Sixteen gas bores in a coated graphite reactor disc open at its rim, and each mouth needs a stopper that comes out for cleaning; at 150 discs that makes 2,400 a year. Measured inward from the rim along the bore, the mouth is a 12 mm port with a flat, coated floor at 5.5 mm, then a bare M8 x 1.25 thread to 23.5 mm, and the rim slopes up to 12° across the port, beyond which nothing may stand. The stopper holds argon at 50 mbar, keeps hydrogen and hydrogen chloride off the bare thread, and sees 1,600 °C, where no elastomer or metal is allowed.

Graphite like the disc's expands with it, so the thread neither loosens nor splits its hole. The plug is turned from rod, with thread and sealing face cut in one chucking so that they are square to each other. The head is then coated and the thread left bare.

The 11 mm head seals on the port floor over a ring from 8 to 10.4 mm. It is 4 mm high, so it lies 1.5 mm deep on the axis and its high edge stays just inside the sloping rim.

A 1.5 mm slot takes a torque driver. At 0.3 N m the preload is about 0.3 / (0.2 × 0.008) = 190 N, against 0.4 N from the gas. The thread ends in a 6.3 mm relief, which lets the head seat fully. Stress there is 190 / 31 = 6 MPa, and a 0.4 mm fillet eases the corner under the head.

The model, in OpenSCAD:

```openscad
// Plug. Origin: the middle of the threaded end.

$fn = 96;

PLUG_D = 8;
PLUG_PITCH = 1.25;
PLUG_CHAMFER = 1;
THREAD_L = 12;
SHANK_L = 16;
RELIEF_D = 6.3;
RELIEF_L = 2 * PLUG_PITCH;
RELIEF_R = 0.4;
HEAD_D = 11;
HEAD_L = 4;
HEAD_CHAMFER = 0.3;
SLOT_W = 1.5;  // for a torque driver set to 0.3 N m
SLOT_DEPTH = 1.5;
PLUG_L = SHANK_L + HEAD_L;
eps = 0.01;

module plug_profile() {
    polygon(concat(
        // threaded shank and its relief
        [
            [0, 0],
            [PLUG_D / 2 - PLUG_CHAMFER, 0],
            [PLUG_D / 2, PLUG_CHAMFER],
            [PLUG_D / 2, THREAD_L],
            [RELIEF_D / 2, SHANK_L - RELIEF_L]
        ],
        // fillet under the head
        [for (a = [180 : -7.5 : 90])
            [RELIEF_D / 2 + RELIEF_R + RELIEF_R * cos(a),
             SHANK_L - RELIEF_R + RELIEF_R * sin(a)]],
        // head
        [
            [HEAD_D / 2 - HEAD_CHAMFER, SHANK_L],
            [HEAD_D / 2, SHANK_L + HEAD_CHAMFER],
            [HEAD_D / 2, PLUG_L - HEAD_CHAMFER],
            [HEAD_D / 2 - HEAD_CHAMFER, PLUG_L],
            [0, PLUG_L]
        ]
    ));
}

module plug() {
    difference() {
        rotate_extrude() plug_profile();

        // driver slot
        translate([-HEAD_D, -SLOT_W / 2, PLUG_L - SLOT_DEPTH])
            cube([2 * HEAD_D, SLOT_W, SLOT_DEPTH + eps]);
    }
}

plug();
```
